Inside each link of a robot arm, one part must join the hinge to two servos and take the arm's bending, 18 N m when it is held level with its load and 37 N m at the shoulder servo's peak, so that the outer cover carries nothing. With z along the link from the hinge axis and y along that axis, a 25 mm hinge shaft is to be held between y -42 and -39 (another part holds it at y 39 to 42); the joint servo, 40 mm wide, lies with its back at y -15 from z 43 to 102, with M2.5 threads at x ±14, z 47 and 98; and a round twist servo faces back at z 134, with four M3 threads at x ±7.5, y ±12, two 3 mm pin holes at y ±12 and plugs at x ±12. From z 56 on the part must fit a 55 mm bore, together with a four-wire cable that runs lengthwise behind the joint servo. Between the shaft's two supports a drum turns about the hinge axis: 84 mm across out to y -31, 68 out to y -32 and, with its screws, 64 out to y -38. Before z 56 the cover leaves room beyond the 55 mm bore: out to y -42 as far as z 44, and from there, 23.8 mm wide, out to y -35.5. The yearly need is 160.

The three interfaces lie on three different levels and must be true to each other, so the part is milled from one 7075-T6 bar, in three set-ups, with its holes drilled and reamed in one jig.

A 3 mm ear with a reamed 25 mm hole holds the hinge shaft. From there two ribs, 5.9 mm thick, step up to a 3 mm bed under the joint servo. Past it, 4 mm side walls climb to a 5 mm end wall for the twist servo. From z 56 on, the steps keep within the 55 mm bore.

The weakest place is the step at z 43, where the ribs pass between drum and cover. The shaft's two supports turn 18 N m into 18,000 / 81 = 222 N along the link. With ribs that rose only to y -33, the step would be 2 mm deep. Acting 6.5 mm off its middle, the force would give about 190 MPa. The servo's peak of 37 N m would give about 400, beyond the 275 at which 6061 yields, and even 190 is twice the 97 or so that 6061 bears for years when the load swings both ways, as it does when the arm reaches forward and back. So the ribs rise to y -32 from z 36 to 43.5, which makes the step 3 mm deep and leaves 1 mm to the drum, the step's inner corners are rounded by 1 mm, for which drum and cover leave room, and the bar is 7075-T6. The two stresses then fall to about 95 and 195 MPa. The corners still raise them about 1.4 times, to 133 and 273, against some 160 for lasting use and 500 at yield. The step still needs a test.

The cable lies in the 11 mm gap between the ribs, tied at a small pocket in the bed. A window of 32 by 15 mm in the end wall lets the plugs in. A dowel and a diamond pin locate the twist servo, so small errors in hole distance don't jam it.

The part in build123d (millimetres):

```python
"""Link frame. The link's backbone. With the gear plate, which holds the shaft's other end, its ear makes a fork on the hinge shaft, so the arm's load runs through metal only."""

import math
from collections import namedtuple
from build123d import *

SHEET = 3
LINK_L = 200
DRUM_Y = 32
CHEEK_Y = (42, 46.5)
CENTRES = 57
GEAR_PLATE_Y = CHEEK_Y[0] - SHEET
DOWEL_D = 3
DOWEL_GRIP = 0.02
DIAMOND_WELL = (4.2, 1.15)
BEARINGS = {"6805": (25, 37, 7), "6804": (20, 32, 7), "6902": (15, 28, 7), "6702": (15, 21, 4)}
LARGE_SERVO = (40, (-13.75, 44.75), (-47, -3))
LARGE_HOLES = [(x, y) for x in (-14, 14) for y in (-10, 41)]
TWIST_Z = (134, 178)
TWIST_BACK_DOWELS = [(0, -12), (0, 12)]
TWIST_BACK_HOLES = [(x, y) for x in (-7.5, 7.5) for _, y in TWIST_BACK_DOWELS]
BED_X, BED_Y, BED_T, BED_EAR_R = LARGE_SERVO[0] / 2, DRUM_Y + LARGE_SERVO[2][0], 3, 18
BED_STEPS = ((34, -GEAR_PLATE_Y), (36, -33), (43.5, -32), (102.5, BED_Y), (115, -3), (123, 6), (TWIST_Z[0], 18))
RIB_X, RIB_STEPS, RIB_GAP_Z = (5.5, 11.4), ((43, -CHEEK_Y[0]), (56, -35), (TWIST_Z[0], -24.5)), 42
STEP_CORNERS, STEP_R = (BED_STEPS[2][::-1], (RIB_STEPS[1][1], RIB_STEPS[0][0])), 1  # inner corners (y, z) of the step between drum and cover, the weakest place: it needs 7075-T6
BED_WALL, BED_END_T, BED_CORNER, BED_WINDOW, PLUG_WINDOW = 4, 5, 5.5, (104, 126), (32, 15, 3.5)
BED_TIE_Z, BED_TIE_X, BED_TIE_POCKET = 66, 3.7, (12, 1.5)
METRIC = {2: (0.4, 2.4, 3.8, 1.5), 2.5: (0.45, 2.9, 4.5, 2), 3: (0.5, 3.4, 5.5, 2.5), 4: (0.7, 4.5, 7, 3), 5: (0.8, 5.5, 8.5, 4), 6: (1, 6.6, 10, 5), 8: (1.25, 9, 13, 6)}
CUT, KEEP = Mode.SUBTRACT, Mode.INTERSECT
SIDES = (1, -1)


def point(axis, along, u, v):
    """The point at `along` on an axis; u, v are the other two coordinates in the order x, y, z."""
    return Vector({"x": (along, u, v), "y": (u, along, v), "z": (u, v, along)}[axis])


def outline(corners):
    """A polygon; a corner with a third number is rounded by it."""
    with BuildSketch(mode=Mode.PRIVATE) as sketch:
        with BuildLine():
            Polyline(*[c[:2] for c in corners], close=True)
        make_face()
        for c in corners:
            if len(c) > 2:
                fillet(sketch.vertices().sort_by_distance((*c[:2], 0))[0], c[2])
    return sketch.sketch


def oblong(u0, u1, v0, v1, r=0):
    return outline([(u, v, r) if r else (u, v) for u, v in ((u0, v0), (u1, v0), (u1, v1), (u0, v1))])


def slot(length, width, at=(0, 0), angle=0):
    with BuildSketch(mode=Mode.PRIVATE) as sketch:
        with Locations(at):
            SlotOverall(length, width, rotation=angle)
    return sketch.sketch


def laid(sketch, axis, along):
    return Pos(point(axis, along, 0, 0)) * ({"x": Plane.YZ, "y": Plane.XZ, "z": Plane.XY}[axis] * sketch)


def prism(sketch, axis, a, b, mode=Mode.ADD):
    """Extrudes a sketch along an axis from a to b."""
    return extrude(laid(sketch, axis, min(a, b)), abs(b - a), dir=point(axis, 1, 0, 0), mode=mode)


def block(x, y, z, mode=Mode.ADD):
    with Locations(tuple(sum(span) / 2 for span in (x, y, z))):
        Box(*(abs(span[1] - span[0]) for span in (x, y, z)), mode=mode)


def both(half):
    return -half, half


def rod(d, axis, a, b, spots=((0, 0),), mode=Mode.ADD):
    with Locations(*[Plane(point(axis, (a + b) / 2, *s), z_dir=point(axis, 1, 0, 0)) for s in spots]):
        Cylinder(d / 2, abs(b - a), mode=mode)


def bore(d, axis, a, b, spots=((0, 0),)):
    rod(d, axis, a, b, spots, CUT)


Drilling = namedtuple("Drilling", "at along d depth tap thread sink ream blind", defaults=(0, 0, 0, False, False))


def plain(d, axis, face, to, spots, sink=0, ream=False, blind=False):
    """Drilled holes from a face down to a depth."""
    return [Drilling(point(axis, face, *s), point(axis, math.copysign(1, to - face), 0, 0), d, abs(to - face), sink=sink, ream=ream, blind=blind) for s in spots]


def clear(m, axis, face, to, spots, sink=0):
    return plain(METRIC[m][1], axis, face, to, spots, sink)


def dowelled(axis, face, to, spots, blind=False, tight=False):
    return plain(DOWEL_D - DOWEL_GRIP * tight, axis, face, to, spots, ream=True, blind=blind)


def located(axis, face, to, spots):
    """Press holes for a dowel and a diamond pin, the second with the well for its collar."""
    return dowelled(axis, face, to, spots, tight=True) + plain(DIAMOND_WELL[0], axis, face, face + math.copysign(DIAMOND_WELL[1], to - face), spots[1:], blind=True)


def drill(holes):
    tools = []
    for h in holes:
        mouth = Plane(h.at, z_dir=h.along)
        if h.depth > h.thread:
            tools.append(Solid.make_cylinder(h.d / 2, h.depth, mouth))
        if h.tap:
            tools.append(Solid.make_cylinder(h.tap / 2, h.thread, mouth))
        if h.blind and not (h.tap or h.ream):
            tools.append(Solid.make_cone(h.d / 2, 0, 0.3 * h.d, mouth.offset(h.depth)))
        if h.sink:
            tools.append(Solid.make_cone(h.sink / 2, h.d / 2, (h.sink - h.d) / 2, mouth))
    add(tools, mode=CUT)


LINK_SERVO_HOLES = [(x, CENTRES + y) for x, y in LARGE_HOLES]
BED_END = ("z", TWIST_Z[0], TWIST_Z[0] - BED_END_T)
LINK_FRAME_HOLES = [*plain(BEARINGS["6805"][0], "y", -CHEEK_Y[0], -GEAR_PLATE_Y, [(0, 0)], ream=True), *clear(2.5, "y", BED_Y, BED_Y - BED_T, LINK_SERVO_HOLES),
                    *plain(3, "y", BED_Y - BED_TIE_POCKET[1], BED_Y - BED_T, [(s * BED_TIE_X, BED_TIE_Z) for s in SIDES]), *clear(3, *BED_END, TWIST_BACK_HOLES),
                    *located(*BED_END, TWIST_BACK_DOWELS)]


def rib_plan(end=TWIST_Z[0]):
    """Ribs and ear, seen along the hinge."""
    edge = [(BED_EAR_R, -BED_EAR_R, BED_EAR_R - 1), (BED_EAR_R, 15, 20), (RIB_X[1], 40, 10), (RIB_X[1], end)]
    return outline(edge + [(-c[0], *c[1:]) for c in edge[::-1]])


stairs = lambda steps: [(y, z) for start, (end, y) in zip([-BED_EAR_R, *(s[0] for s in steps)], steps) for z in (start, end)]
with BuildPart() as frame:
    prism(rib_plan(), "y", -CHEEK_Y[0], BED_Y)
    block(both(BED_X), (BED_Y - BED_T, BED_STEPS[-1][1]), (0, TWIST_Z[0]))
    prism(outline([(*c, STEP_R) if c in STEP_CORNERS else c for c in stairs(BED_STEPS) + stairs(RIB_STEPS)[::-1]]), "x", *both(BED_X), KEEP)
    prism(oblong(*both(BED_X - BED_WALL), 0, BED_END[2], BED_CORNER), "y", BED_Y, BED_STEPS[-1][1], CUT)
    prism(slot(LINK_L, 2 * RIB_X[0], (0, RIB_GAP_Z - RIB_X[0] + LINK_L / 2), 90), "y", -CHEEK_Y[0], BED_Y - BED_T, CUT)  # the cable lies between the ribs
    prism(slot(BED_WINDOW[1] - BED_WINDOW[0], 2 * RIB_X[0], (0, sum(BED_WINDOW) / 2), 90), "y", BED_Y - BED_T, BED_Y, CUT)
    bore(BED_TIE_POCKET[0], "y", BED_Y - BED_TIE_POCKET[1], BED_Y, [(0, BED_TIE_Z)])  # its tie passes under the servo
    prism(oblong(*both(PLUG_WINDOW[0] / 2), *both(PLUG_WINDOW[1] / 2), PLUG_WINDOW[2]), "z", BED_END[2] - BED_CORNER, TWIST_Z[0], CUT)
    drill(LINK_FRAME_HOLES)

result = frame.part
```
